One coil sits on each of the 36 teeth of a drone motor's stator, twelve in series to a phase and the phases in delta. With the rotor's axis as datum, the tooth is 2.6 mm wide and 17.6 mm high, coated 0.15 mm all round; between coated yoke and coated tooth tip the coil may lie from 32.55 to 40.65 mm radius, and it may not cross the line midway to the next tooth, 5° away. The wire gets in through the slot's mouth, 1.5 mm wide between the coated tooth tips. Each tooth carries 70 µWb at its peak, alternating at 1,554 Hz at 4,440 rpm, where a phase should give about 44 V with a winding factor of 0.933. A phase takes 28 A for three minutes. That makes 540,000 coils a year.

The voltage sets the turns. One turn gives 70 µWb x 2π x 1,554 = 0.68 V, so twelve coils need 44/(12 x 0.68 x 0.933) = 5.8 turns: six.

The slot sets the wire. Six turns at 1.25 mm pitch, stepping half a pitch at each end, fill the radius from 32.55 to 40.63 mm with 1.2 mm wire. A second layer won't fit: beside the first, only 0.25 to 0.85 mm is left up to the midline.

28 A over 1.13 mm² is 25 A/mm², which is acceptable only as a short peak in moving air. The wire therefore has class 200 enamel, and varnish locks it after winding.

A flyer winds the turns tight along the coated tooth's sides. They cross its ends in half circles, which stand only 2.7 mm above the stack and keep the copper short. Both tails leave at the lower end and are drawn cut at 3.2 mm. That is only 0.5 mm past the end turns, too short to join, so the wire runs on uncut from coil to coil, and only the two ends of each phase are soldered, at the phase terminals.

The model, in CadQuery:

```python
"""Coil. Six turns round tooth 0, drawn tight on its coat between yoke and shoe; origin on the rotor's axis, at the foot of the stack."""

import math

import cadquery as cq

STATOR_BORE = 61.4
YOKE_T = 1.7
SHEET_T = 0.2
SHEETS = 88
TOOTH_W = 2.6
WIRE_D, TURNS, TURN_PITCH, COIL_TAIL = 1.2, 6, 1.25, 3.2  # 43 % slot fill, 39 milliohm between terminals, 96 rpm/V cold and 99 warm
SLOT_LINER = 0.15  # epoxy coat on the slots and the ends of the stack
STACK_H = SHEETS * SHEET_T
TOOTH_X = STATOR_BORE / 2 + YOKE_T
COIL_Y = TOOTH_W / 2 + SLOT_LINER + WIRE_D / 2
COIL_LEGS = [(TOOTH_X + SLOT_LINER + WIRE_D / 2 + k * TURN_PITCH / 2, COIL_Y * (-1) ** k) for k in range(2 * TURNS)]

last = len(COIL_LEGS) - 1
bend_r = math.hypot(TURN_PITCH / 2, 2 * COIL_Y) / 2
wire = []
for k, (x, y) in enumerate(COIL_LEGS):
    foot = (x, y, -COIL_TAIL if k in (0, last) else 0)
    head = (x, y, STACK_H)
    start, end = (head, foot) if k % 2 else (foot, head)
    wire.append(cq.Edge.makeLine(cq.Vector(*start), cq.Vector(*end)))
    if k < last:
        z, way = (0, -1) if k % 2 else (STACK_H, 1)
        next_x, next_y = COIL_LEGS[k + 1]
        wire.append(
            cq.Edge.makeThreePointArc(
                cq.Vector(x, y, z),
                cq.Vector((x + next_x) / 2, (y + next_y) / 2, z + way * bend_r),
                cq.Vector(next_x, next_y, z),
            )
        )

coil = (
    cq.Workplane("XY", origin=(*COIL_LEGS[0], -COIL_TAIL))
    .circle(WIRE_D / 2)
    .sweep(cq.Wire.assembleEdges(wire), transition="transformed")
)

result = coil
```
